We need 400 shafts a year to carry the steering fins of an underwater vehicle, each turning 30° either way between seawater at 3 MPa and a dry gear room. From the outer bush's flange face, outward positive, the shaft runs in two 8 mm bushes that end at -16.9, with two 8 × 1.5 mm O-rings between them; a 4 mm thick gear with a 6 mm bore and flats 5 mm apart sits from -17 to -21, and the fin's fork, 7 mm wide with an M3 screw, stands at +2.1 and passes a 14.5 mm hole in the cone. The fin loads it with 30 N at +38.6 and 1.7 N m at most, the water pushes it inward with 150 N, and in a knock of 170 N at +70.6 it must not bend for good.

A knock sets the strength: 170 × 73.6 mm, taken to the middle of the outer bush, on an 8 mm section drilled for M3 gives 254 MPa. Bright drawn 316 bar has a proof stress of about 380 MPa, and it stands seawater.

A 12.8 mm head rests on the outer bush and so carries the 150 N. It still passes the cone's hole. A slot across the head, 7 mm wide and 1.9 mm deep, turns the fork without relying on the screw's friction.

At the inner end two flats take the gear's torque. The shaft stops 0.3 mm short of the gear's face, so a washer and an M3 screw clamp the gear and not the shaft's end. Behind the flats a ramp rises from 6.9 mm to full diameter over 1.5 mm. The O-rings meet only this ramp when the shaft is pushed in, never an edge. The running length is ground after turning and milling.

CAD program (CadQuery, mm):

```python
"""Fin shaft. Flats and shoulder are smaller than the bore of the fitted O-rings, which meet only the ramp behind them."""

import cadquery as cq

CLOSE = 0.03
EDGE = 0.3
PITCH = {2.5: 0.45, 3: 0.5, 6: 1}
SEAL_LEAD, SEAL_LEAD_L = 0.55, 1.5  # a lead-in of 20 degrees
PAD_R = 39
FORK_R = 48.5
FORK_W = 7
GEAR_W = 4
GEAR_R = 25.4
CARTRIDGE_OUT = 6.4
BUSH_FLANGE_T = 1
STOCK_D, STOCK_HEAD_D, STOCK_HEAD_L, STOCK_TAP = 8, 12.8, 4, 6.8  # the fin shaft; the fork's screw yields at 170 N on the fin's tip, the shaft at about 250 N
STOCK_END_D, STOCK_FLATS = 6, 5
STOCK_R = PAD_R + CARTRIDGE_OUT + BUSH_FLANGE_T
CLAMP_TAP = 8


def section(points):
    """The half section of a turned piece."""
    return cq.Workplane("XZ").polyline([(d / 2, z) for d, z in points]).close()


def core_depth(d, depth):
    """How deep the tap drill goes for a blind thread."""
    return depth + 2 * PITCH[d]


def tapped(d, depth, point=0.3):
    """A blind thread, with its tap drill below it."""
    core, floor = d - PITCH[d], -core_depth(d, depth)
    outline = [(0, 0.5), (d, 0.5), (d, -depth), (core, -depth), (core, floor), (0, floor - point * core)]
    return section(outline).revolve(360, (0, 0, 0), (0, 1, 0))


STOCK_SHOULDER, STOCK_FLOOR = GEAR_R + GEAR_W - STOCK_R, FORK_R - STOCK_R
STOCK_TIP = STOCK_SHOULDER - GEAR_W + 0.3
STOCK_OUT = [(0, STOCK_TIP), (STOCK_END_D - CLOSE, STOCK_TIP), (STOCK_END_D - CLOSE, STOCK_SHOULDER), (STOCK_D - 2 * SEAL_LEAD, STOCK_SHOULDER),
             (STOCK_D - CLOSE, STOCK_SHOULDER + SEAL_LEAD_L), (STOCK_D - CLOSE, 0), (STOCK_HEAD_D, 0), (STOCK_HEAD_D, STOCK_HEAD_L), (0, STOCK_HEAD_L)]

shaft = (
    section(STOCK_OUT)
    .revolve(360, (0, 0, 0), (0, 1, 0))
    .edges(cq.selectors.RadiusNthSelector(-1))  # both rims of the head
    .chamfer(EDGE)
    .faces("<Z")
    .edges()
    .chamfer(EDGE)
)

# flats for the follower gear
flats = (
    cq.Workplane("XY", origin=(0, 0, STOCK_SHOULDER))
    .rarray(STOCK_FLATS - CLOSE + 2, 1, 2, 1)
    .rect(2, STOCK_D)
    .extrude(-GEAR_W)
)

# slot for the fork
slot = cq.Workplane("XY", origin=(0, 0, STOCK_FLOOR)).rect(FORK_W, 2 * STOCK_HEAD_D).extrude(STOCK_HEAD_L)

fork_thread = tapped(3, STOCK_TAP).translate((0, 0, STOCK_FLOOR))
clamp_thread = tapped(3, CLAMP_TAP).rotate((0, 0, 0), (1, 0, 0), 180).translate((0, 0, STOCK_TIP))

result = shaft.cut(flats).cut(slot).cut(fork_thread).cut(clamp_thread)
```
